- A removable bar that joins two neighbouring terminals of a transformer. Moving it changes the voltage connection.
- Terminals: flat tinned straps 34 mm wide, 82 mm between centres, each with an M6 bolt standing forward.
- Datum: the line through the bolts. Above it 14 mm is free, up to an insulating upright; below it 15 mm, down to the cable lugs.
- Use: two links lie on top of each other on one pair of bolts, or side by side on two pairs. Side by side, each carries 104 A continuously.
- Changed on site from the front with one spanner, a few times in its life.
- Outdoor cabinet, ventilated, damp.
- 8,000 a year.

The electrician should not have to think about which way up it goes, so the link is a plain flat bar, the same either way round and on either face.

It is 20 mm wide, which leaves 4 mm to the upright above and 5 to the lugs below. The length is 82 + 34 = 116, flush with the straps' outer edges: full contact, and nothing reaching toward the next terminal. Two 6.6 mm holes sit 82 apart, and the corners are rounded to 3 mm for the hand.

In 3.42 mm aluminium 1350 the bar has 68 mm², so 104 A is 1.5 A/mm². Beside a hole it rises to 2.3, but only next to the strap that shares the current. Stacked in pairs, the links run at half that.

A small strip die blanks and pierces it in one pass. Tumbling takes off the burr, which would hold the contact faces apart, and tin keeps them from oxidising in damp air.

The model, in build123d:

```python
"""Series link, drawn lying flat: the line through the bolts is the x axis, and y points up when it is fitted."""

from build123d import *

BUS = 3.42
M5 = 5
M6 = 6
M8 = 8
M10 = 10
CLEAR = {M5: 5.5, M6: 6.6, M8: 9, M10: 11}
ROUNDING = 3  # the link's corners
TERMINAL_PITCH = 82
STRAP_W = 34
LINK_W = 20

with BuildPart() as link:
    with BuildSketch():
        RectangleRounded(TERMINAL_PITCH + STRAP_W, LINK_W, ROUNDING)
        with GridLocations(TERMINAL_PITCH, 0, 2, 1):
            Circle(CLEAR[M6] / 2, mode=Mode.SUBTRACT)
    extrude(amount=BUS)

result = link.part
```
